- Thumb piece on the end of a sprung steel latch, at the front of a rack module.
- Datum: the blade's mid-plane, on its centre line, where the grip begins.
- The blade is 11 wide and 0.76 thick, and runs 13 into the grip. It has a 2.5 hole 7 from the start.
- Room: a mains plug may stand 1.7 from the mid-plane on the inner side. On the outer side the case's flank is 4.6 away.
- The thumb pushes the outer face inward with about 8 N and must not slip; the grip must not slide off the blade.
- Mains equipment indoors, in exhaust air up to 60 °C; flame class V0.
- Quantity: 100,000 a year.

Moulding the grip straight over the blade saves a fastening and an assembly step. The material is PC-ABS of class V0.

The pad is 15 × 15 mm and 4 mm thick, placed off-centre on the blade. The inner side gets 1.6 mm, which stays 0.1 mm clear of the thickest plug; the outer side gets 2.4 mm. That leaves 1.2 and 2.0 mm of plastic over the steel, and 2 mm around its sides and tip.

Plastic flows through the 2.5 mm hole and forms a pin joining both faces, so the grip cannot slide off. Three ribs, 10 mm long and 0.35 mm proud, run across the outer face near the tip and stop the thumb slipping. The free corners are rounded by 2.5 mm and the outer edges by 1 mm.

CAD program (FreeCAD, mm):

```python
"""Latch grip."""

import FreeCAD as App
import Part
from FreeCAD import Vector

T = 0.76  # the blade's thickness
M = T / 2
BLADE_W = 11
GRIP_L, GRIP_H, GRIP_OUT, GRIP_IN = 15, 15, 2.4, 1.6
BLADE_IN, KEY_X, KEY_D = 13, 7, 2.5  # the blade's length in the grip, and the hole that the plastic flows through

grip = Part.makeBox(GRIP_L, GRIP_IN + GRIP_OUT, GRIP_H, Vector(0, -GRIP_OUT, -GRIP_H / 2))
corners = [e for e in grip.Edges if e.BoundBox.YLength > 0.1 and e.BoundBox.XMin > GRIP_L - 0.1]
grip = grip.makeFillet(2.5, corners)
rims = [e for e in grip.Edges if e.BoundBox.YLength < 0.1 and e.BoundBox.XMax > 0.1]
grip = grip.makeFillet(1, rims)

# thumb ribs
ribs = [
    Part.makeCylinder(0.45, GRIP_H - 5, Vector(x, 0.1 - GRIP_OUT, -(GRIP_H - 5) / 2))
    for x in (8.8, 10.5, 12.2)
]

# moulded round the blade and through its hole
blade = Part.makeBox(BLADE_IN, T, BLADE_W, Vector(0, -M, -BLADE_W / 2))
key = Part.makeCylinder(KEY_D / 2, T, Vector(KEY_X, -M, 0), Vector(0, 1, 0))

result = grip.multiFuse(ribs).cut(blade.cut(key)).removeSplitter()
Part.show(result)
```
